- Soft cover for the palm-side handle of pruning shears, squeezed with up to 300 N by bare or gloved hands.
- Datum: the pivot; x along the handle, y toward the palm (mm).
- It covers an aluminium shank from a step across the handle, running from about (20, 28) to (30, 8), to the shank's end near x = 139.
- The shank is 10 wide and 14 thick at x = 45, and 8 wide and 14 thick at x = 100.
- A 7 mm metal collar at (37.3, 11.2), on the side away from the palm, seats a spring and must stay bare.
- It must not slip or peel in rain and sap, and should be easy to see in grass.
- 50,000 a year.

A cover that must neither turn nor peel is best formed on the shank itself. Soft PVC in orange is moulded over the metal: it gives under the palm, sheds water and shows up in grass. A sleeve pushed on later would have to stretch over the spring collar.

The wall is 1.5 mm all round, so it fills and cools evenly and follows the shank. The grip comes out about 13 mm wide at x = 45 and 11 mm at x = 100, and 17 mm thick, with rounded sides and no ridges against the palm. It closes over the end of the shank.

At the front the coat butts against the handle's step, so there is no thin edge for the hand to lift. Round the collar it leaves the metal clear, and the spring bears on aluminium instead of soft plastic.

The part in CadQuery (millimetres):

```python
"""Palm grip."""

from math import radians, tan
import cadquery as cq

DRAFT = 4
COAT, COAT_FROM = 1.5, 0.7  # moulded on instead of dipped
PALM_RIBS = [
    (19.3, 27.9, 29.2, 7.9, 8.5, 1), (22.3, 29.9, 30.8, 9, 8.5, 1), (25.2, 31.8, 32.2, 10.4, 8.5, 0.95),
    (27.7, 31.8, 33.6, 11.3, 8.5, 0.9), (32, 28.7, 36.3, 11.8, 8.5, 0.8), (37, 26.2, 39.5, 11.8, 8.5, 0.7),
    (43, 24.9, 43.5, 11.6, 8.5, 0.6), (50, 24.8, 50, 11.9, 8.5, 0.55), (60, 25.7, 60, 13.2, 8.5, 0.5),
    (70, 26.8, 70, 15, 8.5, 0.5), (80, 27.9, 80, 16.7, 8.5, 0.5, 0.3), (90, 28.6, 90, 17.6, 8.5, 0.5, 0.1),
    (100, 28.8, 100, 17.6, 8.5, 0.5, -0.1), (110, 28.3, 110, 17.1, 8.5, 0.5, -0.2), (120, 27.4, 120, 16.5, 8.3, 0.5, -0.3),
    (128, 26.3, 128, 16, 7.8, 0.45, -0.3), (134, 25.1, 134, 15.9, 6.7, 0.35, -0.2), (138, 23.6, 138, 16.5, 4.8, 0.2, -0.1),
    (140.1, 22, 140.1, 17.7, 2.9, 0), (141, 20.7, 141, 18.9, 1.2, 0)]
SPRING_FOOT, SPRING_LEAN, SPRING_L = (39.3, -5.2), 7, 16.5
POST_D, COLLAR_D = 4.4, 7
Z = cq.Vector(0, 0, 1)


def rib_plane(rib):
    outer, inner = cq.Vector(rib[:2]), cq.Vector(rib[2:4])
    return cq.Plane((outer + inner) * 0.5, xDir=outer - inner, normal=(outer - inner).cross(Z))


def lofted(ribs):
    """A smooth body through ribs, whose sides lean in from z = 0 by the draft."""
    wires = []
    for rib in ribs:
        wide, high, quarters = (cq.Vector(rib[:2]) - cq.Vector(rib[2:4])).Length / 2, rib[4], []
        lean = high * tan(radians(DRAFT))
        for out, up, full in ((1, 1, rib[5]), (-1, 1, rib[-1]), (-1, -1, rib[-1]), (1, -1, rib[5])):
            side, corner = 0.41 + 0.5 * full, 0.78 + 0.22 * full
            poles = [(1, 0), (1, side), (corner, corner), (side, 1), (0, 1)][::out * up]
            quarters.append(cq.Edge.makeBezier(
                [cq.Vector(out * u * (wide - lean * v), up * v * high, 0) for u, v in poles]))
        wires.append(cq.Wire.assembleEdges(quarters).moved(cq.Location(rib_plane(rib))))
    return cq.Solid.makeLoft(wires)


def shank(ribs):
    """The metal inside a grip: one coat smaller all round, and rooted in the head."""
    rails = [[cq.Vector(rib[k:k + 2]) for rib in ribs] for k in (0, 2)]
    core = []
    for k, rib in enumerate(ribs[:-1]):
        ends = []
        for rail, other in (rails, rails[::-1]):
            along = (rail[k + 1] - rail[k]).normalized()
            if k:
                along = along + (rail[k] - rail[k - 1]).normalized()
            inward = Z.cross(along.normalized()) * (1 if along.cross(other[k] - rail[k]).z > 0 else -1)
            ends += (rail[k] + (inward if k else inward - along * 0.5) * COAT).toTuple()[:2]
        core.append((*ends, rib[4] - COAT, *rib[5:]))
    return lofted(core)


def bare_end(ribs):
    """All that lies ahead of a grip: head and coat meet at this drafted step."""
    first, second = rib_plane(ribs[0]), rib_plane(ribs[1])
    along = first.zDir * first.zDir.dot(second.origin - first.origin)
    back = COAT_FROM - 30 * tan(radians(DRAFT))
    return (
        cq.Workplane(cq.Plane(first.origin, xDir=along, normal=first.xDir))
        .polyline([(COAT_FROM, 0), (back, 30), (-150, 30), (-150, -30), (back, -30)])
        .close()
        .extrude(100, both=True)
    )


def spring_collar():
    """The collar of the spring seat, which stands out through the coat."""
    seat = cq.Plane((*SPRING_FOOT, 0)).rotated((0, 0, SPRING_LEAN))
    return (
        cq.Workplane(seat)
        .polyline([(0, SPRING_L + 5), (COLLAR_D / 2, SPRING_L + 5), (COLLAR_D / 2, SPRING_L + 0.1),
                   (POST_D / 2, SPRING_L), (0, SPRING_L)])
        .close()
        .revolve(360, (0, 0, 0), (0, 1, 0))
        .edges("%CIRCLE").edges(">>Y[1]")
        .fillet(0.3)
    )


ribs = PALM_RIBS

result = (
    cq.Workplane(obj=lofted(ribs))
    .cut(bare_end(ribs))
    .cut(cq.Workplane(obj=shank(ribs)))
    .cut(spring_collar())
)
```
